The operator of a hand-fed milling head reads the depth of cut from this piece, which turns with an upright screw of 4 mm lead. It sits on the screw's 8 mm end, on a 12 mm shoulder, and must be free to turn to zero before a knurled nut with a 32 mm head clamps it from above; a fixed pointer stands 31 mm from the axis, with its tip 12 mm above the shoulder. Readings of 0.1 mm are wanted, in coolant and with oily hands, on twelve machines a year.

One turn is 4 mm, so 40 marks give 0.1 mm each. They are 9° apart, and on a rim of 60 mm that makes 4.7 mm between marks, which is easy to read at arm's length. The rim also runs 1 mm from the pointer.

The marks are on the top face, level with the pointer's tip at 12 mm. They run inward from the rim for 5 mm, and every fifth one for 9 mm. Even the long ones end 21 mm from the axis, outside the nut's head.

Eight long marks without figures would look alike, and an operator who takes one for the next is 0.5 mm out. So the long marks have figures, from 0 to 3.5 in steps of 0.5. Seen from above, the screw turns anticlockwise as the head goes down, so the figures rise clockwise and the reading grows with the depth. They are 3 mm high, measured between the middles of their grooves. In the 5 mm between the long marks and the nut's head, that leaves 0.7 mm clear on either side. Their feet are toward the rim, so the figure at the pointer is upright to an operator on the pointer's side.

The disc is turned from 6061, with a bore of 8.03 mm, so it slips round by hand when the nut is loose. Printed marks would wear off under oil and chips. These are V-grooves engraved 0.3 mm deep, and so are the figures.

CAD program (build123d, mm):

```python
"""Depth dial."""

import math
from functools import cache
from build123d import *

DIAL_D, DIAL_H, DIAL_BORE, DIAL_TICKS, TICK_DEPTH = 60, 12, 8, 40, 0.3
PZ = (0, 0, 1)
CUT = Mode.SUBTRACT


def circle_of(d, angles):
    return [(d / 2 * math.cos(math.radians(a)), d / 2 * math.sin(math.radians(a))) for a in angles]


def outline(corners, plane=Plane.XY):
    """A sketch through corners (u, v), or (u, v, radius) where one is round."""
    with BuildSketch(plane) as sketch:
        Polygon(*[c[:2] for c in corners], align=None)
        for radius in {c[2] for c in corners if len(c) > 2}:
            spots = [Vector(c[:2]) for c in corners if c[2:] == (radius,)]
            fillet([v for v in sketch.vertices() if any((Vector(v) - s).length < 1e-6 for s in spots)], radius)
    return sketch.sketch


def turned(profile, axis=Axis.Z, mode=Mode.ADD):
    """A profile of (radius, length) corners, revolved about an axis."""
    out = Plane(axis.position, z_dir=axis.direction).x_dir
    revolve(outline(profile, Plane(axis.position, x_dir=out, z_dir=out.cross(axis.direction))), axis, mode=mode)


def ring(bore, outside, z0, z1, edge=0.5):
    """The profile of a ring with all four edges chamfered."""
    a, b, c = bore / 2, outside / 2, edge
    return [(a + c, z0), (b - c, z0), (b, z0 + c), (b, z1 - c), (b - c, z1), (a + c, z1), (a, z1 - c), (a, z0 + c)]


def tick(start, end, up):
    """An engraved 90 degree groove."""
    start, end = Vector(start), Vector(end)
    extrude(outline([(-TICK_DEPTH, 0), (0, -TICK_DEPTH), (TICK_DEPTH, 0)], Plane(start, x_dir=Vector(up).cross(end - start), z_dir=end - start)), (end - start).length, dir=(end - start).normalized(), mode=CUT)


DIAL = ring(DIAL_BORE + 0.03, DIAL_D, 0, DIAL_H)  # it is set to zero, and clamped by a knurled nut
DIAL_MARKS = [circle_of(DIAL_D + 1, [k * 360 / DIAL_TICKS]) + circle_of(DIAL_D - (10 if k % 5 else 18), [k * 360 / DIAL_TICKS]) for k in range(DIAL_TICKS)]  # 0.1 mm a tick

FIGURE_FOOT, FIGURE_PITCH = 20, 1.9  # from the axis to the figures' feet, and from one character to the next
FIGURES = {  # paths of straight grooves: across from the character's middle, and up from its foot
    "0": [(-0.75, 0), (-0.75, 3), (0.75, 3), (0.75, 0), (-0.75, 0)],
    "1": [(-0.75, 2.2), (0, 3), (0, 0)],
    "2": [(-0.75, 3), (0.75, 3), (0.75, 1.8), (-0.75, 0), (0.75, 0)],
    "3": [(-0.75, 3), (0.75, 3), (0, 1.8), (0.75, 1.2), (0.75, 0), (-0.75, 0)],
    "5": [(0.75, 3), (-0.75, 3), (-0.75, 1.6), (0.75, 1.6), (0.75, 0), (-0.75, 0)],
    ".": [(0, -0.3), (0, 0.3)],
}


def figure_grooves(text, angle):
    """The grooves of a figure at that angle on the dial, with its foot toward the rim."""
    c, s = math.cos(math.radians(angle)), math.sin(math.radians(angle))
    grooves = []
    for k, character in enumerate(text):
        aside = (k - (len(text) - 1) / 2) * FIGURE_PITCH
        path = [((FIGURE_FOOT - v) * c - (u + aside) * s, (FIGURE_FOOT - v) * s + (u + aside) * c) for u, v in FIGURES[character]]
        grooves += zip(path, path[1:])
    return grooves


DIAL_FIGURES = [groove for k in range(8) for groove in figure_grooves(f"{k / 2:g}", -45 * k)]  # 0 to 3.5, clockwise from above


@cache
def make_depth_dial():
    with BuildPart() as dial:
        turned(DIAL)
        for start, end in DIAL_MARKS + DIAL_FIGURES:
            tick((*start, DIAL_H), (*end, DIAL_H), PZ)
    return dial.part


result = make_depth_dial()
```
